Focusing a microscope lifts its nosepiece on one moving block, which also holds the tube lens. We need 2,000 a year.

Datum in mm, at the normal focus height: x and y from the optical axis, y rearwards, z up from the knobs' axis.
- Roller way behind: rail 12 x 50 on the plane y = 16, z = -24 to 26; M3 screws at x = 0, z = -11.5 and 13.5, entering 5.
- Rack in front: back on the plane y = -24, pitch line at y = -29, M3 screws at z = -16 and 18.
- Nosepiece carrier: seated at z = 40, M3 screws at x = -10, y = ±11.
- Tube lens: 23.2 across, 4 thick, at the lower end, held by a ring M24 x 0.75, 3 thick. Light path 20 clear.
- Stand: ceiling at z = 28, with a window x ±16.6, y -18.6 to 17.6.
- Lift wheels: inner faces at x = ±17.5, hubs reaching back to y = -26.
- Travel: 6 down; a hard stop at 2 up, taking 440 N at the rack.

Rack, roller way, lens and carrier must stay true to each other, so one block carries all four. I mill it from 6061-T6, which is light to lift, and anodise it black against stray light in the bore.

The body is 30 mm wide and passes the lift wheels with 2.5 mm to spare on each side. Above z = 26 its front steps back from y = -24 to -17. This neck goes through the window with 1.6 mm of room all round.

The step is also the upper stop: it meets the ceiling after 2 mm. The strip in contact is about 5.4 x 30 mm, so 440 N presses it with 2.7 MPa. The roller rail's top is level with the step and has some 0.2 mm of play on its screws, so under a flat ceiling the rail would land first on some pieces. There the 440 N would pull about 50 mm in front of it and load the roller way with 22 N m, against 3.4 N m when the step lands. The brief sets the places of the rail and its screws, so I leave them and ask the stand's designer for a pocket in the ceiling over the rail: x ±8, from the window's rear edge to y = 26, 1 mm deep. It leaves 2 mm of the ceiling's 3, and the rail is still 1 mm clear when the step lands, five times its play.

The lens goes in from below against a ledge, and its ring screws in under it. A 20 mm bore leads the light through and leaves 6 mm of metal behind, enough for the 5 mm that the rail's screws enter. Their holes are 8 mm deep and open into the bore, but the screws end 1 mm short of it.

CAD program (build123d, mm):

```python
"""Focus slide."""

from build123d import *

WALL = 3
VALLEY_Z = 101
AXIS_Y = 126
COLLAR_H = 3
MODULE = 0.5
PINION = 20
WHEEL = 100
PINION_R = MODULE * PINION / 2
CENTRES = MODULE * (PINION + WHEEL) / 2
FOCUS_Y, FOCUS_Z, FOCUS_DOWN, FOCUS_UP = 62, 70, 6, 2
RACK_BACK = 5
RACK_FOOT = 2
LIFT_RACK = (-11, 13)
CEILING = VALLEY_Z - WALL - FOCUS_Z
SLIDE_FRONT, SLIDE_BACK, SLIDE_FOOT = FOCUS_Y + CENTRES + PINION_R + RACK_BACK - AXIS_Y, 16, -24
CARRIER_Z = VALLEY_Z + COLLAR_H + FOCUS_DOWN
WAY_L = 50
WAY_RAIL_SCREWS = [(0, -12.5), (0, 12.5)]
CARRIER_SCREWS = [(-11, -10), (11, -10)]
RING_PITCH = 0.75
RING_T = 3
LENS_RING = 24
LENS_T = 4
PITCH = {2: 0.4, 3: 0.5, 4: 0.7, 5: 0.8}
CUT = Mode.SUBTRACT
DOWN = (Align.CENTER, Align.CENTER, Align.MAX)
FLIP = Rot(180, 0, 0)
TO_FRONT = Rot(90, 0, 0)
TO_REAR = Rot(-90, 0, 0)


def up(z):
    return Pos(0, 0, z)


def spin(angle):
    return Rot(0, 0, angle)


def at(points, z=0, way=Location(), frame=Location()):
    """Places at height z in a frame, each facing the given way."""
    return [frame * Pos(x, y, z) * way for x, y in points]


LIFT_RACK_ON_SLIDE = Pos(0, SLIDE_FRONT - RACK_BACK) * TO_FRONT * spin(90)
WAY_ON_SLIDE = Pos(0, SLIDE_BACK, SLIDE_FOOT + WAY_L / 2) * TO_REAR


def block(x0, x1, y0, y1, z0, z1, mode=Mode.ADD):
    with Locations((x0, y0, z0)):
        Box(x1 - x0, y1 - y0, z1 - z0, align=Align.MIN, mode=mode)


def holes(places, *steps):
    """A stepped hole of (diameter, depth) under each place."""
    with Locations(*places):
        for d, depth in steps:
            Cylinder(d / 2, depth, align=DOWN, mode=CUT)


def tapped(places, d, depth):
    holes(places, (d, depth), (d - PITCH[d], depth + 3 * PITCH[d]))


def lens_seat(place, ring, through):
    holes([place], (ring, RING_T + 1), (ring - RING_PITCH, RING_T + LENS_T), (ring - 4, through))


def rack_screws(span, place, z=RACK_FOOT - RACK_BACK):
    return at([(span[0] - 5, 0), (span[1] + 5, 0)], z, frame=place)


top, shoulder = CARRIER_Z - FOCUS_Z, CEILING - FOCUS_UP
with BuildPart() as p:
    block(-15, 15, SLIDE_FRONT, SLIDE_BACK, SLIDE_FOOT, shoulder)
    block(-15, 15, -17, SLIDE_BACK, shoulder, top)
    holes(at(WAY_RAIL_SCREWS, frame=WAY_ON_SLIDE), (3, 8))
    lens_seat(up(SLIDE_FOOT) * FLIP, LENS_RING, 70)
    tapped(at(CARRIER_SCREWS, top, frame=spin(-90)), 3, 8)
    tapped(rack_screws(LIFT_RACK, LIFT_RACK_ON_SLIDE, -RACK_BACK), 3, 7)

result = p.part
```
